Job: an upright that carries one side of an extending table top and holds the slide it runs on. Two per table, 4,000 a year.

Heights are taken down from the underside of the top, lengths from the table's middle. The tray board that the rail stands on is 18 mm thick, with its upper face 59 mm down and holes countersunk from below for 4 mm screws at x ±125 and ±375. The top runs on 2 mm thick glides, 15 mm across, with 4.9 mm spigots 7 mm long, at x ±150 and ±435. A 900 mm slide, 35 mm high, lies against the outer face with its centre 19.5 mm down. It has countersunk 4 x 16 mm screws at x ±40, ±120, ±275, ±340 and ±410, which enter the rail by 14 mm. The inner face borders a store for a spare leaf 412 mm wide, and guides the leaf's studs, 443 mm over all, when it is fitted in the top; the outer faces of the two rails are 480 mm apart.

The worst press on the open top puts up to 1.8 kN on an end glide, while the slide pulls up with 1.2 kN.

The 59 mm of height less the 2 mm glide sets the rail at 57 mm. It is sawn from 18 mm MDF, 900 mm long like the slide. Two rails of 18 mm leave 444 mm between them, so the stored leaf has 16 mm on each side, and the studs of the fitted leaf 0.5 mm. The slide's screws end 4 mm short of the inner face, where the leaf passes.

An end glide bears on about 157 mm² round its spigot hole, so 1.8 kN gives 11 MPa, which is to be tested. The glide holes are 5 mm wide and 8 mm deep.

To bend as one with the tray board, the rail is glued to it and drawn down by four 40 mm screws from below, in 2.8 mm pilots 24 mm deep. These end well under the line of the slide's screws, whose ten pilots are 15 mm deep. All holes are drilled in a jig. The pattern is the same from both ends, so one part serves both sides.

The part in CadQuery (millimetres):

```python
"""Rail. It is drawn up from its underside, which is 59 mm below the underside of the top; CAB_Z, TRAY_Z, RAIL_Z and RUN_Z are heights above the floor. The slide goes on its +y face; the leaf is stored between the rails, slid in from the table's end."""

import cadquery as cq

SIDES = (-1, 1)
BOARD = 18
PILOT, PILOT_DEPTH = 2.8, 15
CORE_T = 22
SKIN_T = 1
FOOT_H = 12
CAB_H = 630
TRAY_L = 900
RAIL_H = 57
GLIDE_X = (150, 435)
SPIGOT_HOLE = 5
SPIGOT_L = 7
RAIL_SCREW_X, RAIL_SCREW_L = (-375, -125, 125, 375), 40
RUN_H = 35
RUN_SCREW_X = (40, 120, 275, 340, 410)
CAB_Z = FOOT_H + CORE_T + SKIN_T
TRAY_Z = CAB_Z + CAB_H
RAIL_Z = TRAY_Z + BOARD
RUN_Z = RAIL_Z + RAIL_H - RUN_H / 2

RAIL_PILOTS = [(i * x, 0) for i in SIDES for x in RUN_SCREW_X]
RAIL_GLIDES = [(i * x, 0) for i in SIDES for x in GLIDE_X]

rail = (
    cq.Workplane("XY")
    .box(TRAY_L, BOARD, RAIL_H, centered=(True, True, False))
    .faces(">Y")
    .workplane(origin=(0, 0, RUN_Z - RAIL_Z))
    .pushPoints(RAIL_PILOTS)
    .hole(PILOT, PILOT_DEPTH)
    .faces("<Z")
    .workplane(origin=(0, 0, 0))
    .pushPoints([(x, 0) for x in RAIL_SCREW_X])
    .hole(PILOT, RAIL_SCREW_L - BOARD + 2)
    .faces(">Z")
    .workplane(origin=(0, 0, 0))
    .pushPoints(RAIL_GLIDES)
    .hole(SPIGOT_HOLE, SPIGOT_L + 1)
)

result = rail
```
